Inside a compressed air filter, the filter stack hangs from the head on this piece, which must stay in the head when the stack is undone for service. Take the end of the head's 9.4 mm boss, which lies 15 mm up inside a well about 18 mm wide, as zero: a blind M5 hole runs up from it, with full thread to 11 mm deep and a countersink 5.8 mm wide and about 1 mm deep at its mouth, and from below comes a moulded nut whose M5 thread starts at 52.5 mm and is closed at 64.5 mm, turned by hand to 0.5 N·m at most and needing some thread to spare above it. Clean, damp air at 5 to 50 °C flows past, and 30,000 pieces are needed a year.

Half a newton metre on an M5 thread pulls with about 0.5 / (0.2 × 0.005) = 500 N. On the 14 mm² thread section that is 35 MPa, so soft cold-heading steel is ample, with zinc against the damp.

The shank is 4.4 mm, the pitch diameter of M5, so both threads can be rolled up from plain wire without cutting. The upper end enters the head by 8.5 mm; its first 0.8 mm is plain and lies in the hole's countersink. The lower end reaches 62.5 mm below the boss, which gives 10 mm in the nut and stops 2 mm short of its closed end. Its thread is 14 mm long, leaving 4 mm above the nut, which can run on by 2 mm before its closed end meets the post.

A hexagonal collar, 7 mm across flats and 3 mm thick, seats on the boss and takes a tubular spanner, slipped over the post from below and deep enough for the 59.5 mm under the collar; an open one can't reach into the well. It needs about 8 mm of wire, under two diameters, so it upsets easily. Thread locker keeps the post in place when the nut is undone.

CAD program (OpenSCAD, mm):

```openscad
// Post. Z = 0 is its lower end, and Z points up into the head; the end of the head's boss lies at Z = 62.5.

$fn = 96;

RING_H = 23.5;
BOSS_H = 38.5;
RIM_H = 10;
SHOULDER_H = 99.5;
ELEMENT_L = 40;
DEFLECTOR_TOP = 2.5;
HUB_RISE = 5;
// M5, ISO 261; the shank has the pitch diameter of class 6g
POST_D = 5;
POST_PITCH = 0.8;
POST_SHANK = 4.4;
POST_IN_HEAD = 8.5;
POST_IN_BAFFLE = 10;
POST_THREAD = 14;
POST_CHAMFER = 0.6;
COLLAR_AF = 7;
COLLAR_H = 3;
NECK_H = 28.5;
BOWL_Z = NECK_H;
HEAD_Z = BOWL_Z + SHOULDER_H - RIM_H;
ELEMENT_Z = HEAD_Z + RING_H - DEFLECTOR_TOP - ELEMENT_L;
POST_Z = ELEMENT_Z + HUB_RISE - POST_IN_BAFFLE;
POST_L = HEAD_Z + BOSS_H + POST_IN_HEAD - POST_Z;

shoulder = POST_L - POST_IN_HEAD;

module rod() {
    rotate_extrude()
        polygon([
            [0, 0],
            [POST_D / 2 - POST_CHAMFER, 0],
            [POST_D / 2, POST_CHAMFER],
            [POST_D / 2, POST_THREAD],
            [POST_SHANK / 2, POST_THREAD],
            [POST_SHANK / 2, shoulder + POST_PITCH],
            [POST_D / 2, shoulder + POST_PITCH],
            [POST_D / 2, POST_L - POST_CHAMFER],
            [POST_D / 2 - POST_CHAMFER, POST_L],
            [0, POST_L]
        ]);
}

module collar() {
    translate([0, 0, shoulder - COLLAR_H])
        cylinder(r = COLLAR_AF / 2 / cos(30), h = COLLAR_H, $fn = 6);
}

module post() {
    union() {
        rod();
        collar();
    }
}

post();
```
